Six of these brace the posts of a small robot frame against its base plate, 360 a year, and each must stiffen a 60 mm square post that a motor's jerk loads with 94 N m at its foot. Measured from the corner where post and plate meet, the plate has a countersunk hole for an M8 screw from below at 23 mm and an M8 thread at 65 mm, both on the post's centre line; the post has a 13 mm slot up its middle, in which M8 nuts can sit at any height. Fixtures are pushed past close by, so screw heads should not stand out, and the bracket should stay within 100 mm of the post and 160 mm of the plate.

If the post tips over its far edge, the outer screw holds it at 65 + 60 = 125 mm, so 94 N m pulls it with about 750 N at most. I use catalogue gusset angle in aluminium 6063, sawn and faced to 42 mm width: a stiff section without a die or a weld.

The legs are 78 and 135 mm long and 13 mm thick. That thickness takes an 8.3 mm counterbore, so an M8 cap head sits flush. At the end of the gusset, 11 mm from the screw, the stress is 750 x 11 / (42 x 13² / 6) = 7 MPa.

The diagonal web is 6.7 mm thick and covers the inner hole from above, so that hole is tapped and its screw comes up through the plate. The two post screws sit at 74 and 120 mm, clear of the web, where a key reaches them straight on.

The model, in build123d:

```python
"""Foot bracket."""

import math
from collections import namedtuple
from types import SimpleNamespace as Sizes
from build123d import *

FOOT_L, FOOT_H, FOOT_W, FOOT_T = 78, 135, 42, 13
GUSSET, GUSSET_T = 54, 9.5  # both measured along the legs
WINDOW_R = 1
FOOT_TOE, FOOT_HEEL, FOOT_BOLTS = 65, 23, (74, 120)
LEAD_IN = 0.3
RETAINER_PITCH = 0.75
GLAND_THREAD = 20
GLAND_PITCH = 1.5
SMALL_GLAND_THREAD = 12
UP = (0, 0, 1)
DOWN = (0, 0, -1)
LEFT = (-1, 0, 0)
PITCH = {2: 0.4, 2.5: 0.45, 3: 0.5, 4: 0.7, 5: 0.8, 6: 1, 8: 1.25, 10: 1.5, SMALL_GLAND_THREAD: GLAND_PITCH, GLAND_THREAD: GLAND_PITCH, **dict.fromkeys((16, 18, 22), RETAINER_PITCH)}
CLEARANCE = {2: 2.2, 2.5: 2.7, 3: 3.4, 4: 4.5, 5: 5.5, 8: 9, 10: 11}
COUNTERBORE = {3: 6.2, 4: 8, 5: 9.5, 8: 14, 10: 18}
POINT = math.tan(math.radians(20))  # of a 140 degree drill
Holes = namedtuple("Holes", "kind d at way depth through head sunk runout", defaults=(False, 0, 0, 3))


def counterbored(m, at, way, depth, sunk):
    return Holes("drill", CLEARANCE[m], at, way, depth, True, COUNTERBORE[m], sunk)


def tapped(m, at, way, depth, through=False):
    return Holes("tap", m, at, way, depth, through)


def pilot_hole(h):
    """Diameter and depth of the drill that goes before a tap or a reamer."""
    return (h.d - PITCH[h.d], h.depth + (4 if h.through else h.runout) * PITCH[h.d]) if h.kind == "tap" else (round(h.d, 1) - 0.25, h.depth + 1)


def outline(corners, plane=Plane.XY):
    """A sketch through corners (u, v) or (u, v, radius)."""
    with BuildSketch(plane) as sketch:
        with BuildLine():
            Polyline(*[c[:2] for c in corners], close=True)
        make_face()
        for u, v, *radius in corners:
            if any(radius):
                fillet(sketch.vertices().sort_by_distance((u, v, 0))[0], radius[0])
    return sketch.sketch


def turned(profile, mode=Mode.ADD):
    """Revolves corners (diameter, z) about z."""
    revolve(outline([(d / 2, z) for d, z in profile], Plane.XZ), Axis.Z, mode=mode)


def seats(h):
    """Where the heads of the screws in these holes bear."""
    return [Plane(Vector(p) + Vector(h.way) * h.sunk, z_dir=-Vector(h.way)).location for p in h.at]


def cut(holes):
    """Takes each group of holes out of the part that is being built."""
    for h in vars(holes).values():
        wall, floor = [(h.d, 0), (h.d, h.depth)], [(0, h.depth)]
        if h.kind == "sink":
            wall[:1] = [(h.head, 0), (h.d, (h.head - h.d) / 2)]
        elif h.sunk:
            wall[:1] = [(h.head, 0), (h.head, h.sunk), (h.d, h.sunk)]
        elif h.kind in ("ream", "bore"):
            wall[:1] = [(h.d + 2 * LEAD_IN, 0), (h.d, LEAD_IN)]
        if h.kind in ("tap", "ream") and not h.through:
            d, depth = pilot_hole(h)
            floor = [(d, h.depth), (d, depth), (0, depth + POINT * d / 2)]
        with BuildPart() as tool:
            turned([(d, -z) for d, z in [(0, 0), *wall, *floor]])
        with Locations(*seats(h._replace(sunk=0))):
            add(tool.part, mode=Mode.SUBTRACT)


def foot_bracket_section():
    rim = [(0, 0, 1), (FOOT_L, 0, 0.5), (FOOT_L, FOOT_T, 0.5), (GUSSET, FOOT_T, 0), (FOOT_T, GUSSET, 0), (FOOT_T, FOOT_H, 0.5), (0, FOOT_H, 0.5)]
    return rim, [(FOOT_T, FOOT_T, WINDOW_R), (GUSSET - GUSSET_T, FOOT_T, WINDOW_R), (FOOT_T, GUSSET - GUSSET_T, WINDOW_R)]


def foot_bracket_holes():
    return Sizes(toe=counterbored(8, [(FOOT_TOE, 0, FOOT_T)], DOWN, FOOT_T, 8.3),
                 post=counterbored(8, [(FOOT_T, 0, z) for z in FOOT_BOLTS], LEFT, FOOT_T, 8.3),
                 heel=tapped(8, [(FOOT_HEEL, 0, 0)], UP, FOOT_T, True))


rim, window = foot_bracket_section()
with BuildPart() as bracket:
    extrude(outline(rim, Plane.XZ), FOOT_W / 2, both=True)
    extrude(outline(window, Plane.XZ), FOOT_W / 2, both=True, mode=Mode.SUBTRACT)
    cut(foot_bracket_holes())

result = bracket.part
```
